This gear sits on a servo motor's shaft and drives the wrist of a palletizing robot through an idler with 33 teeth of module 2, whose axis is 59 mm from the motor's. From the motor's mounting face, the 24 mm shaft has its shoulder at 8 mm and its end at 40 mm, with an 8 mm key and an M8 thread in the end; the idler's teeth lie between 53 and 77 mm, and a housing wall stands at 87 mm. It carries 8 N m, 22 at peak, at about 3,100 rpm in grease for two shifts a day, must pass through the motor's 110 mm pilot hole when the motor is changed, and is needed 400 times a year.

The centre distance gives the teeth: 59 − 33 = 26 at module 2, so 56 mm over the tips, which passes the 110 mm hole easily.

The mesh lies beyond the shaft's end, so the gear needs a long hub: 67 mm in all, with the teeth on the last 20. The bore holds the shaft for 32 mm, and an end washer and M8 screw draw the hub against the shaft's shoulder. Both sit in a 32 mm well, 34 mm deep, under the teeth. That leaves 7.5 mm of metal below the tooth roots and 5 mm round the well in the 42 mm hub.

At peak the teeth see 22 / 0.026 = 850 N, about 60 MPa at the root. Wear matters more at 8.4 m/s, so it is 16MnCr5: turned, broached for the key, hobbed, case-hardened, then ground on flanks and bore.

The part in CadQuery (millimetres):

```python
"""J4 pinion. z = 0 is its toothed end, 75 mm from the motor's mounting face, and z points toward the motor."""

import math
import cadquery as cq

TOOTH_PLAY = 0.08
CASE_X = -135
MOTOR_PLATE_T = 20
J4_MODULE = 2
J4_PINION_Z = 26
J4_WHEEL_X = -99
J4_WHEEL_W = 18
MOTOR_X = CASE_X - MOTOR_PLATE_T

SHAFT_D = 24
SHAFT_L = 40
KEY = (8, 3.3)
SHAFT_SHOULDER = 8


def polar(r, angle):
    return r * math.cos(math.radians(angle)), r * math.sin(math.radians(angle))


def spur(sketch, module, teeth, backlash=TOOTH_PLAY, tall=1):
    """Involute teeth of 20 degrees, the first on +x; tall is their addendum in modules."""
    pitch, angle = module * teeth / 2, math.radians(20)
    base, root, tip = pitch * math.cos(angle), pitch - 1.25 * module, pitch + tall * module
    middle = (base + tip) / 2

    def involute(a):
        return math.tan(a) - a

    def half(r):
        return math.degrees((math.pi * module / 2 - backlash) / 2 / pitch + involute(angle) - involute(math.acos(min(base / r, 1))))

    for k in range(teeth):
        def flank(r, way):
            return polar(r, 360 * k / teeth + way * half(r))

        foot = flank(root, -1)
        sketch = sketch.lineTo(*foot) if k else sketch.moveTo(*foot)
        sketch = (
            sketch.lineTo(*flank(base, -1))
            .threePointArc(flank(middle, -1), flank(tip, -1))
            .lineTo(*flank(tip, 1))
            .threePointArc(flank(middle, 1), flank(base, 1))
            .lineTo(*flank(root, 1))
        )
    return sketch.close()


J4_PINION_L = J4_WHEEL_X + J4_WHEEL_W + 1 - MOTOR_X - SHAFT_SHOULDER
module = J4_MODULE
teeth = J4_PINION_Z
width = J4_WHEEL_W + 2
length = J4_PINION_L
tip = module * (teeth + 2) / 2
hub = 42 / 2
well = 32 / 2
bore = SHAFT_D / 2
floor = length - (SHAFT_L - SHAFT_SHOULDER) - 1
c = 0.8  # lead-in on each outside corner

# A long hub sits against the shoulder of the motor's shaft, with a well for the end screw.
blank = (
    cq.Workplane("XZ")
    .polyline([
        (well, c), (well + c, 0),
        (tip - c, 0), (tip, c),
        (tip, width - c), (tip - c, width),
        (hub, width),
        (hub, length - c), (hub - c, length),
        (bore + c, length), (bore, length - c),
        (bore, floor + c), (bore + c, floor),
        (well, floor),
    ])
    .close()
    .revolve(360, (0, 0, 0), (0, 1, 0))
)

tooth_gaps = spur(cq.Workplane("XY").circle(module * (teeth + 6) / 2), module, teeth).extrude(width)

# A DIN 6885 keyway (width, depth) on the +x side of the bore.
keyway = cq.Workplane("XY").box(bore + KEY[1], KEY[0], length, centered=(False, True, False))

result = blank.cut(tooth_gaps).cut(keyway)
```
